Twelve separate wound teeth plug into the outer ring of our servo motor's stator; that ring is yours. It closes the magnetic path and passes torque to the housing. Datum: motor axis and mid-length; teeth are 68 mm long. Each tooth, every 30° from the top, has a dovetail root 5.94 mm wide at the neck, 7.44 mm at the end and 2.5 mm high, and shoulders 44.7 mm from the axis. Flat bobbin backs, 23 mm wide, lie 44.6 mm from the axis. The aluminium housing has a Ø102 bore and can be heated to 180 °C for fitting; a Ø4 dowel comes through its top at mid-length, down to 49 mm from the axis. Peak torque is 12 N·m, at up to 110 °C. Each tooth brings up to 0.84 mWb of magnet flux, alternating at 200 Hz, a third of a cycle from its neighbours. 20,000 a year.

Flux alternating at 200 Hz would heat solid steel, so the ring is a stack of stamped, interlocked 0.35 mm sheets. Between the teeth it is 4.8 mm thick and carries up to 0.84/√3 = 0.49 mWb, or 1.5 T.

The bore has twelve flats, 44.7 mm from the axis. A round bore of that radius would foul the bobbin backs, whose corners reach 46.1 mm. The dovetail slots are 6 mm wide at the mouth and 7.5 mm at the floor, leaving 0.03 mm a side for adhesive.

The outside is ground to Ø102.18. Aluminium outgrows steel by 0.00116 mm per kelvin here, so 0.18 − 90 × 0.00116 = 0.08 mm of grip remains at 110 °C. At 180 °C the housing opens by 0.38 mm and the cold ring drops in.

The dowel hole is drilled through housing and ring together after shrinking. It stops 1.3 mm above the slot beneath. Should the fit slip, the dowel takes 12/0.051 = 235 N.

CAD program (FreeCAD, mm):

```python
"""Stator yoke."""

import math

import FreeCAD as App
import Part
from FreeCAD import Vector

FRAME = 111
BORE = 102
TEETH = 12
STACK_L = 68
SHRINK_FIT = 0.18
YOKE_X = 44.7
DOVETAIL_NECK = 6
DOVETAIL_W = 7.5
DOVETAIL_H = 2.5
DOWEL_D = 4
DOWEL_Y = 49
DOWEL_DRILL = 3.8
REAM_SHORT = 0.5


def tooth_root(play):
    neck, wide = (DOVETAIL_NECK - play) / 2, (DOVETAIL_W - play) / 2
    return [(YOKE_X, -neck), (YOKE_X + DOVETAIL_H, -wide), (YOKE_X + DOVETAIL_H, wide), (YOKE_X, neck)]


def dowel_hole():
    """Drilled and reamed from the top into housing and yoke together, once they are shrunk."""
    drilled, reamed = [
        Part.makeCylinder(d / 2, FRAME / 2 - floor, Vector(0, floor, 0), Vector(0, 1, 0))
        for d, floor in ((DOWEL_DRILL, DOWEL_Y - REAM_SHORT), (DOWEL_D, DOWEL_Y))
    ]
    return drilled.fuse(reamed).removeSplitter()


def yoke_stack(d):
    # One dovetail slot and the corner of the bore that follows it, repeated around the axis
    pitch = tooth_root(0) + [(YOKE_X, YOKE_X * math.tan(math.pi / TEETH))]
    points = []
    for i in range(TEETH):
        turn = App.Rotation(Vector(0, 0, 1), i * 360 / TEETH)
        points += [turn.multVec(Vector(x, y, -STACK_L / 2)) for x, y in pitch]
    bore = Part.Face(Part.makePolygon(points + points[:1])).extrude(Vector(0, 0, STACK_L))
    return Part.makeCylinder(d / 2, STACK_L, Vector(0, 0, -STACK_L / 2)).cut(bore)


yoke = yoke_stack(BORE + SHRINK_FIT).cut(dowel_hole())

result = yoke
Part.show(result)
```
